Carries the mains and 24 V equipment of a training station inside its trolley, between two posts. 100 a year.

Datum: middle of the equipment face, x right, y up.

- Posts centred at x = ±160, 30 mm wide, with M5 threads at y = ±90 and ±120. The ±90 pair also holds a front cover, which lies in the posts' front plane. Its ends fold back at y = ±176 and shut the top and bottom.
- A 260 mm equipment rail on M4 screws at x = ±120, y = 70. With its units it weighs 1.3 kg; they stand up to 105 mm off the face and reach from y = 10 to 130.
- A circuit board on M3 screws at x = −65, 36 and 105, y = −130 and −50, held 6.5 mm off the face.
- Cable bundles 14 mm thick leave at (116, −20) and (116, 150).
- Mains cord, M16 gland: (−112, −75). Earth wire, 2.5 mm: (−126, −130).
- M4 earth stud: (−112, −20).

The tallest unit stands 105 mm off the face and the cover lies in the posts' plane, so the equipment face has to be set back between the posts. One blank is folded to a hat 120 mm deep: flanges on the posts, side walls, and the face at the bottom. The side walls stand 283 mm apart inside, clear of the 260 mm rail. The 350 mm height covers the upper cable exit and all the flange screws.

The load is only 1.3 kg, so 1.5 mm DC01 is enough, and the folds stiffen it. Laser cutting puts every hole in one flat pattern before bending.

The six board holes are 4.2 mm, for clinched M3 standoffs that need no nuts behind. The two cable exits are 25 mm and the earth exit 8 mm, so that grommets cover the sheet's edges. The finish is zinc rather than paint, so the earth stud meets conducting metal.

CAD program (OpenSCAD, mm):

```openscad
// Mounting panel.

$fn = 96;

CLEAR_4 = 4.5;
CLEAR_5 = 5.5;
PLATE_W = 350;
POST = 30;
POST_X = (PLATE_W - POST) / 2;
SHEET = 1.5;
PANEL_W = 346;
BAY_W = 286;
BAY_H = 350;
BAY_DEEP = 120;
BAY_HOLES = 240;
BAY_COVER_HOLES = 180;
DIN_Z = 70;
DIN_SCREW_X = 120;
BOARD_L = 180;
BOARD_W = 90;
BOARD_HOLE_IN = 5;
BOARD_MIDDLE_HOLE = 16;
BOARD_AT = [20, -90];
GROMMET_AT = [[116, -20], [116, 150]];
GROMMET_HOLE = 25;
GLAND_AT = [-112, -75];
GLAND_HOLE = 16.5;
EARTH_AT = [-112, -20];
EARTH_GROMMET_AT = [-126, -130];
EARTH_GROMMET_HOLE = 8;
eps = 0.01;

// The corners of a centred rectangle.
function grid(a, b) = [for (i = [-1, 1], j = [-1, 1]) [i * a / 2, j * b / 2]];

function pair(a) = [-a / 2, a / 2];

function unit(v) = v / norm(v);
function left(v) = [-v.y, v.x] / norm(v);
function reversed(list) = [for (i = [len(list) - 1 : -1 : 0]) list[i]];

// One skin of a bent sheet with square bends: side is 1 for the left of the middle line, -1 for the right.
function skin(points, t, side) =
    let (n = len(points) - 1, radius = 1.5 * t)
    [
        points[0] + side * t / 2 * left(points[1] - points[0]),
        for (i = [1 : n - 1])
            let (
                u = unit(points[i] - points[i - 1]),
                v = unit(points[i + 1] - points[i]),
                centre = points[i] + radius * (v - u),
                r = radius - side * cross(u, v) * t / 2
            )
            for (a = [0 : 360 / $fn : 90])
                centre + r * (sin(a) * u - cos(a) * v),
        points[n] + side * t / 2 * left(points[n] - points[n - 1])
    ];

module drilled(d, depth) {
    translate([0, 0, -depth - eps])
        cylinder(d = d, h = depth + 2 * eps);
}

// The section of a bent sheet, from the corners of its middle line; each bend has an inside radius of one thickness.
module folded(points, t) {
    polygon(concat(skin(points, t, 1), reversed(skin(points, t, -1))));
}

BOARD_HOLES = [
    for (x = concat(pair(BOARD_L - 2 * BOARD_HOLE_IN), [BOARD_MIDDLE_HOLE]),
         y = pair(BOARD_W - 2 * BOARD_HOLE_IN)) [x, y]
];

// The section of a sheet that spans the two posts: its face at one level, its two flanges at another.
module hat(t, face, flanges) {
    x = (BAY_W - t) / 2;
    folded([
        [-PANEL_W / 2, flanges], [-x, flanges], [-x, face],
        [x, face], [x, flanges], [PANEL_W / 2, flanges]
    ], t);
}

module panel() {
    difference() {
        rotate([90, 0, 0])
            linear_extrude(height = BAY_H, center = true)
                hat(SHEET, -SHEET / 2, BAY_DEEP - SHEET / 2);

        for (apart = [BAY_HOLES, BAY_COVER_HOLES], at = grid(2 * POST_X, apart))
            translate([at.x, at.y, BAY_DEEP])
                drilled(CLEAR_5, SHEET);

        for (at = concat([for (x = pair(2 * DIN_SCREW_X)) [x, DIN_Z]], [EARTH_AT]))
            translate(at)
                drilled(CLEAR_4, SHEET);

        for (at = BOARD_HOLES)
            translate(BOARD_AT + at)
                drilled(4.2, SHEET);  // for M3 clinch standoffs

        for (at = GROMMET_AT)
            translate(at)
                drilled(GROMMET_HOLE, SHEET);
        translate(GLAND_AT)
            drilled(GLAND_HOLE, SHEET);
        translate(EARTH_GROMMET_AT)
            drilled(EARTH_GROMMET_HOLE, SHEET);
    }
}

panel();
```
